Two proximity switches confirm that a stone saw's tilting table lies flat. Each looks straight up at a table rib, and needs a holder on the base beam beneath.

- Heights are from the beam's flat top, which is 180 mm wide. The rib's underside comes down to 88 mm.
- The switch is M12 x 1 and 66 mm long. Its sensing face must stand at 85 mm, and its cable leaves from the lower end.
- The height must be adjustable, with a 6 mm nut to lock it.
- The holder must stay clear of the rib and leave the cable room to bend away.
- Water and stone slurry run over it. It carries only the switch.
- 120 a year.

The switch stands upright, so its thread needs a level plate held above the beam. A strip of 5 mm S235, 40 mm wide, is laser-cut and folded once. One leg stands 62 mm high and is welded to the beam; the other reaches out level for 58 mm and has the M12 x 1 hole.

With its top at 62 mm, the level leg stays 26 mm below the rib, which leaves room for the 6 mm nut. The switch's lower end hangs 19 mm above the beam, so the 4 mm cable can turn away.

The hole lies 31 mm from the upright leg's inner face, clear of the bend and wide enough for a spanner on the nut. The fold replaces a second piece and a weld.

The model, in CadQuery:

```python
"""Sensor tab. Its origin is the middle of the switch's hole, in the level leg's top face; the beam's top lies at z = -62.
BASE_LOW, BASE_TOP and SENSOR_TAB_Z are heights above the underside of the machine's feet."""

import cadquery as cq

TUBE_W = 180
BASE_LOW = 112
BASE_TOP = BASE_LOW + TUBE_W
SENSOR_TAB_Z = 354

t = 5
foot = BASE_TOP - SENSOR_TAB_Z

# Sheet of thickness t, bent with an inside radius of t
tab = (
    cq.Workplane("YZ")
    .moveTo(36, foot)
    .lineTo(36, -2 * t)
    .tangentArcPoint((36 - 2 * t, 0), relative=False)
    .lineTo(-22, 0)
    .lineTo(-22, -t)
    .lineTo(36 - 2 * t, -t)
    .tangentArcPoint((36 - t, -2 * t), relative=False)
    .lineTo(36 - t, foot)
    .close()
    .extrude(20, both=True)
)
tab = tab.faces(">Z").workplane(origin=(0, 0, 0)).hole(12)

result = tab
```
